This tray closes the belly of a foam glider, holds its circuit board and anchors the canopy's screw. x is from the centre, y from the nose, z from the belly line.

- Foam opening: y 73 to 143, 21 mm wide, inside a flat seat that runs out to the flanks, 27 to 29 mm apart, and rises from z 6.4 to 13.4. The outside continues the belly's curve.
- Board: 60 x 20 x 0.8 mm, y 82.5 to 142.5, underside at z 11.7, two 1.7 x 5 mm screws from above at x ±7.3, y 109.5.
- Facing down: USB-C socket, 3.2 x 8.9 mm, at y 109.5, mouth at z 2.4, for plug grips of 6.5 x 12.35 mm; switch knob at y 118, moving 2 mm along x; lamp at x 7.7, y 123.9.
- Canopy boss: 3.6 mm in diameter, y 78, z 42.5, drawn down by the same type of screw, driven from below.
- Plug force: 20 N.
- 100,000 a year.

Plugging in pushes the board up and pulling out drags the tray down, so both joints must hold 20 N. Two posts stand level with the socket, and each screw bites 4.2 mm into them. The rim is glued to the seat along both sides, on the edge of the belly's wall, 1.2 mm wide over 70 mm, and on a lip inside it, 0.6 mm wide over 60 mm: 20 N / 240 mm² = 0.08 MPa, well within the foam's strength.

ABS, injection moulded with 1 mm walls, suits the posts and the belly's curve in one piece. Small rests carry the board's ends.

A hollow only as wide as the foam's opening would leave the rim a solid wedge along each side, up to 4.1 mm wide and 4.6 mm deep, which cools slowly and leaves sink marks on the belly. So the tray is hollowed from above right out to the flanks, where 1 mm of wall remains. The lip that stands in this hollow along each side is thinner than the wall, since one of 1 mm would thicken its foot enough to mark the belly again.

Round the socket a flat land is sunk into the belly, 0.6 mm larger each way than the largest grip. The socket's mouth stands 0.2 mm proud of it, so the plug goes fully home. Separate windows serve switch and lamp.

A hollow column rises to the canopy's boss. Its 4.4 mm bore passes the 3.2 mm screw head and the driver, and a 1.2 mm floor at the top takes the head. A cup above the floor centres the boss.

The part in build123d (millimetres):

```python
"""Board carrier."""

import functools
import math
from build123d import *

LENGTH = 385
FOAM_DRAFT = 2
PLASTIC_DRAFT = 0.6
BODY = [(0, 1, 16.5, 18.5), (0.5, 2.5, 14, 21), (5, 6, 10, 25.5), (16, 11, 6, 31.5), (34, 16, 2.5, 38.5),
        (58, 19, -0.3, 46), (85, 19.5, 0, 52.5), (115, 19, 2, 57), (152, 18, 6, 58), (194, 16.5, 15, 56),
        (240, 14, 24, 55.5), (288, 12, 30.5, 56), (331, 10, 34, 56), (362, 7, 36.5, 55), (LENGTH, 4.5, 39.5, 53.5)]
FULLNESS = 2.2  # of the sections; 2 is an ellipse
BOARD_BAY = (73, 143.3, 21.2, 16.5)
SEAM = [(26.5, 40), (30, 35), (38, 29.5), (50, 26.5), (66, 25.5), (80, 28), (89.5, 35), (94.5, 45), (96.5, 57)]
COLUMN_Y, COLUMN_TOP, COLUMN_BORE, COLUMN_FLOOR, COLUMN_CUP = 78, 42.5, 4.4, 1.2, 1.2
BOARD_Y = 117.5
BOARD_Z = 11.7
BOARD_FRONT = -35
BOARD_REAR = 25
SCREW_X, SCREW_Y, SCREW_HOLE = 7.3, -8, 2.1
CHARGE_SOCKET_Y = SCREW_Y
SWITCH_Y = 0.5
LAMP_AT = (-7.7, 6.4)
USB_SHELL = (3.16, 8.94, 9.3)
USB_OVERMOULD = (6.5, 12.35)
CARRIER_WIDTH, CARRIER_CORNER, CARRIER_WALL = 30, 6.5, 1
SHOULDER_Z, SHOULDER_SLOPE = 9.8, 5.7  # the flat seat round the bay, on which the carrier's rim is glued
LIP_X, LIP_WIDTH, LIP_LENGTH = 11.3, 0.5, 60  # inside the rim, for more glue; thin, so that the belly doesn't sink
POST_D, PILOT_D, PILOT_DEPTH, REST_WIDTH = 3.6, 1.4, 7, 7
SWITCH_WINDOW, LAMP_WINDOW = (9, 4.5), 2.5


def fair(rows, steps=3):
    """Stations on the cubic B-splines that the rows guide, so many to a row."""
    beyond = lambda a, b: [2 * u - v for u, v in zip(a, b)]
    guide = [beyond(*rows[:2]), *rows, beyond(*rows[:-3:-1])]
    stations = []
    for k in range(len(rows) - 1):
        for t in (i / steps for i in range(steps)):
            weights = ((1 - t) ** 3, 3 * t ** 3 - 6 * t * t + 4, 3 * t * (1 + t - t * t) + 1, t ** 3)
            stations.append([sum(w * v for w, v in zip(weights, column)) / 6 for column in zip(*guide[k:k + 4])])
    return [*stations, rows[-1]]


def oval(y, half, belly, back):
    """A section of the fuselage."""
    full = lambda v: math.copysign(abs(round(v, 9)) ** (2 / FULLNESS), v)
    turns = [k * math.tau / 16 for k in range(16)]
    points = [Vector(half * full(math.sin(t)), y, (back + belly - (back - belly) * full(math.cos(t))) / 2) for t in turns]
    return Face(Wire([Edge.make_spline(points, periodic=True, parameters=list(range(17)))]))


def pocket(plane, width, length, corner, depth, draft=FOAM_DRAFT):
    """A block with round corners that has these sizes on the plane; a positive draft narrows it away from there."""
    with BuildPart() as block:
        with BuildSketch(plane):
            RectangleRounded(width, length, corner)
        extrude(amount=depth, taper=draft)
    return block.part


def level(y, z, x=0):
    return Plane(origin=(x, y, z))


@functools.cache
def skin():
    """The fuselage's whole outside, to which the carrier is trimmed."""
    with BuildPart() as body:
        loft([oval(*station) for station in fair(BODY)])
    return body.part


@functools.cache
def lining(wall):
    """The pod, one wall under its skin."""
    stations = [s for s in fair(BODY) if SEAM[0][0] - 15 < s[0] < BOARD_BAY[1] + 30]
    with BuildPart() as body:
        loft([oval(y, half - wall, belly + wall, back - wall) for y, half, belly, back in stations])
    return body.part


def carrier_outline(play=0, glue=0):
    """The board bay with the carrier's rim round it, up to the shoulder; its round corners set the carrier in the belly."""
    front, rear, _, roof = BOARD_BAY
    middle, length = (front + rear) / 2, rear - front + 2 * (CARRIER_WALL + play)
    with BuildPart() as block:
        add(pocket(level(middle, roof), CARRIER_WIDTH + 2 * play, length, CARRIER_CORNER + play, -roof - 3, -FOAM_DRAFT / 2))
        split(bisect_by=Plane(Pos(0, middle, SHOULDER_Z + glue) * Rot(SHOULDER_SLOPE, 0, 0)), keep=Keep.BOTTOM)
    return block.part


def carrier_column():
    """It rises to the canopy's boss, which a cup on its top centres."""
    radius = COLUMN_BORE / 2 + CARRIER_WALL
    foot = radius + (COLUMN_TOP + COLUMN_CUP + 2) * math.tan(math.radians(PLASTIC_DRAFT))
    with BuildPart() as column:
        with BuildSketch(Plane.XZ.offset(-COLUMN_Y)):
            Polygon((0, -2), (foot, -2), (radius, COLUMN_TOP + COLUMN_CUP), (POST_D / 2 + 0.7, COLUMN_TOP + COLUMN_CUP),
                    (POST_D / 2 + 0.15, COLUMN_TOP), (0, COLUMN_TOP), align=None)
        revolve(axis=Axis((0, COLUMN_Y, 0), (0, 0, 1)))
    return column.part


def carrier_recesses():
    """What is sunk from outside: the way for screw and driver up the column, and a land round the charge socket for any USB plug."""
    mouth = BOARD_Z - USB_SHELL[2]
    with BuildPart() as rooms:
        with BuildSketch(level(COLUMN_Y, COLUMN_TOP - COLUMN_FLOOR)):
            Circle(COLUMN_BORE / 2)
        extrude(amount=-COLUMN_TOP - 2, taper=-PLASTIC_DRAFT)
        add(pocket(level(BOARD_Y + CHARGE_SOCKET_Y, mouth + 0.2), *(size + 0.6 for size in USB_OVERMOULD), 1.5, -4, -FOAM_DRAFT))
    return rooms.part


def carrier_stock():
    """The carrier before it is trimmed to the belly: a pan with a lip along each side, the column, two posts, a rest under each end of the board, and windows."""
    under_board, port = level(BOARD_Y, BOARD_Z), BOARD_Y + CHARGE_SOCKET_Y
    land = BOARD_Z - USB_SHELL[2] + 0.2 + CARRIER_WALL
    front, rear, _, roof = BOARD_BAY
    top = level((front + rear) / 2, roof)
    with BuildPart() as room:
        add(pocket(top, CARRIER_WIDTH - 2 * CARRIER_WALL, rear - front, CARRIER_CORNER - CARRIER_WALL, -roof, PLASTIC_DRAFT))
        add(lining(CARRIER_WALL), mode=Mode.INTERSECT)
        with BuildSketch(top):  # the lips are left standing
            with GridLocations(2 * LIP_X, 0, 2, 1):
                Rectangle(LIP_WIDTH, LIP_LENGTH)
        extrude(amount=-roof, taper=-PLASTIC_DRAFT, mode=Mode.SUBTRACT)
    with BuildPart() as stock:
        add(carrier_outline())
        add(room.part, mode=Mode.SUBTRACT)
        add([carrier_column(), pocket(level(port, land), *(size + 2.6 for size in USB_OVERMOULD), 2.5, -4, -FOAM_DRAFT)])
        with BuildSketch(under_board):
            with Locations((0, SCREW_Y)), GridLocations(2 * SCREW_X, 0, 2, 1):
                Circle(POST_D / 2)
            with Locations((0, BOARD_FRONT + CARRIER_WALL), (0, BOARD_REAR - CARRIER_WALL)):
                Rectangle(REST_WIDTH, CARRIER_WALL)
        extrude(amount=-BOARD_Z - 1, taper=-PLASTIC_DRAFT)
        with BuildSketch(under_board):  # pilot holes
            with Locations((0, SCREW_Y)), GridLocations(2 * SCREW_X, 0, 2, 1):
                Circle(PILOT_D / 2)
        extrude(amount=-PILOT_DEPTH, mode=Mode.SUBTRACT)
        with BuildSketch(level(COLUMN_Y, COLUMN_TOP)):
            Circle(SCREW_HOLE / 2)
        extrude(amount=-2 * COLUMN_FLOOR, mode=Mode.SUBTRACT)
        with BuildSketch(level(BOARD_Y, -1)):  # windows for socket, switch and lamp
            with Locations((0, CHARGE_SOCKET_Y)):
                SlotOverall(USB_SHELL[1] + 0.6, USB_SHELL[0] + 0.6, rotation=90)
            with Locations((0, SWITCH_Y)):
                RectangleRounded(*SWITCH_WINDOW, 1)
            with Locations((-LAMP_AT[0], LAMP_AT[1])):
                Circle(LAMP_WINDOW / 2)
        extrude(amount=9, taper=-PLASTIC_DRAFT, mode=Mode.SUBTRACT)
    return stock.part


with BuildPart() as carrier:
    add(carrier_stock())
    add(carrier_recesses(), mode=Mode.SUBTRACT)
    add(skin(), mode=Mode.INTERSECT)

result = carrier.part
```
